- Moves the four contact bridges of a 32 A switch together, 4.8 mm along the shaft, driven by a cam.
- Datum: shaft axis (x right, y up), and the bridges' back faces in OFF. Forward is toward the cam.
- Bridges at x = -27, -13.5, 0 and 13.5: 1.6 thick, 6 wide within y = ±5.4, 8 wide beyond. They stop after 3.5 mm; the carrier goes on for 1.3.
- A coil spring in front of each bridge, 4.5 outside, 8.0 long in OFF, pressing 7 to 10 N.
- Cam: two opposite tracks, radius 10.8 to 13.5, lying 20.8 to 24.7 forward in OFF at x = ±12. They push both ways.
- Body: slots 4 high at y = 0, between the poles and at both ends, from 13.6 forward to 0.4 behind the datum. Between the poles, wells 2.9 wide and 3.65 high go on behind them. A cover 13.6 to 15.6 forward has an opening toward the cam on each side: 8.8 high from x = ±13.6 to ±18.2, and 5.1 high from there in to ±11. A 2.5 mm return spring at x = -6.75 presses 0.9 behind the datum.
- With a contact welded, the cam may apply 4.5 N m.
- Live parts at 690 V, arcs nearby. An add-on contact is to be driven from either end.
- 100,000 a year.

Everything here depends on keeping distances between live parts, so I choose PBT-GF30 V0: it insulates, resists flame and hardly swells with moisture. Injection moulding with the parting in the middle plane forms windows and pins without slides.

Each bridge sits in a window 6.4 mm wide. A solid back bar, 4 mm deep, lifts it off its contacts, so opening doesn't rely on a spring. The front bar seats the spring on a 3 mm pip. Cheeks 10.4 mm high stand between the bridge's shoulders and keep it square.

Shutters between the poles run in the body's slots and wells and close them behind the carrier's front. In front of it the slots don't stay closed: each is open for 0.5 mm in OFF, 4.0 mm when the contacts part and 5.3 mm in ON. Whether an arc's hot gas crosses to the next pole there is to be tested at full breaking current before the mould is made.

Two horns carry a pair of 4.5 mm pins each, which embrace the tracks with 0.4 mm of play. Shared equally, 4.5 N m gives 4.5 / (2 x 0.0124) = 181 N sideways on each horn, so their 8.4 mm side lies that way. A weld in an outer pole can load one horn more, which is to be tested.

Split jaws at both ends wait for the add-on contact.

CAD program (CadQuery, mm):

```python
"""Carrier. A window for each bridge: its back bar lifts the bridge solidly, its front bar seats the contact spring.

Drawn in OFF. Z points forward, and Z = 0 lies 39.6 mm forward of the brief's datum, so the bridges' back faces are at Z = -39.6.
"""

import cadquery as cq

DRAFT = 0.6
PLAY = 0.2
STAR_ROOM = 11.3
DETENT_BACK = -14.7
CAM_FRONT = DETENT_BACK - PLAY
TRACK_T = 3.9
HORN_X, HORN_W, HORN_H, PIN_D, FORK_PLAY = 15.9, 4, 8.4, 4.5, 0.4  # sized for the hand's force against a welded pole
PITCH = 13.5
POLES = [n * PITCH for n in (-2, -1, 0, 1)]  # the fourth pole lies on the left
PARTITIONS = [x + PITCH / 2 for x in POLES[:-1]]
BLOCK_X = -PITCH / 2
GUIDE_BACK = -40
STRIP_W = 6
CARRIER_FRONT, SPRING_SEAT, LINK_BACK, BRIDGE_Z, CARRIER_BACK = -26.5, -30, -35, -39.6, -43.6
CARRIER_T, CHEEK_T, CHEEK_H, SHUTTER_W, SHUTTER_BACK = 3.2, 1, 10.4, 2.4, GUIDE_BACK - 0.5
PIP_D = 3
PIP_H = 0.8

window = STRIP_W + 2 * PLAY
span = 3 * PITCH + window + 2 * CHEEK_T
pins = (CAM_FRONT + FORK_PLAY + PIN_D / 2, CAM_FRONT - TRACK_T - PIN_D / 2)
cheeks = [x + side * (window + CHEEK_T) / 2 for x in POLES for side in (1, -1)]
ends = [BLOCK_X + side * (span / 2 + 0.3) for side in (1, -1)]
bars = [  # places along X, width, front, back, height
    ([BLOCK_X], span, CARRIER_FRONT, SPRING_SEAT, CARRIER_T),
    (POLES, window + 2 * CHEEK_T, BRIDGE_Z, CARRIER_BACK, CARRIER_T),
    (PARTITIONS, PITCH - window, CARRIER_FRONT, LINK_BACK, CARRIER_T),
    (PARTITIONS, SHUTTER_W, CARRIER_FRONT, SHUTTER_BACK, CARRIER_T),  # shutters: close the slots between the chambers, except in front of the carrier
    (cheeks, CHEEK_T, CARRIER_FRONT, BRIDGE_Z - 0.6, CHEEK_H),  # guide the bridges, lengthen the creepage
    (cheeks, CHEEK_T, CARRIER_FRONT, CARRIER_BACK, 2 * CARRIER_T),
    (ends, 1.6, CARRIER_FRONT, CARRIER_FRONT - 4, CARRIER_T),  # two jaws drive an auxiliary pole
    (ends, 1.6, CARRIER_FRONT - 5.2, LINK_BACK, CARRIER_T),
    ([HORN_X, -HORN_X], HORN_W, pins[0] + PIN_D / 2 + 0.3, CARRIER_FRONT - 1, HORN_H),
    ([side * (STAR_ROOM + HORN_X) / 2 for side in (1, -1)], HORN_X - STAR_ROOM - PLAY, pins[1], CARRIER_FRONT - 1, PIN_D + 0.1)]

carrier = cq.Workplane("XY")
for xs, width, front, back, height in bars:
    carrier = carrier.union(
        cq.Workplane("XZ")
        .pushPoints([(x, (front + back) / 2) for x in xs])
        .rect(width, front - back)
        .extrude(height / 2, both=True, taper=DRAFT)
    )
for side in (1, -1):  # two pins embrace each track of the cam
    carrier = carrier.union(
        cq.Workplane("YZ", origin=(side * HORN_X, 0, 0))
        .pushPoints([(0, z) for z in pins])
        .circle(PIN_D / 2)
        .extrude(side * (STAR_ROOM - HORN_X))
    )
carrier = carrier.union(
    cq.Workplane("XY", origin=(0, 0, SPRING_SEAT + 0.2))
    .pushPoints([(x, 0) for x in POLES])
    .circle(PIP_D / 2)
    .extrude(-(PIP_H + 0.2), taper=10)
)

result = carrier
```
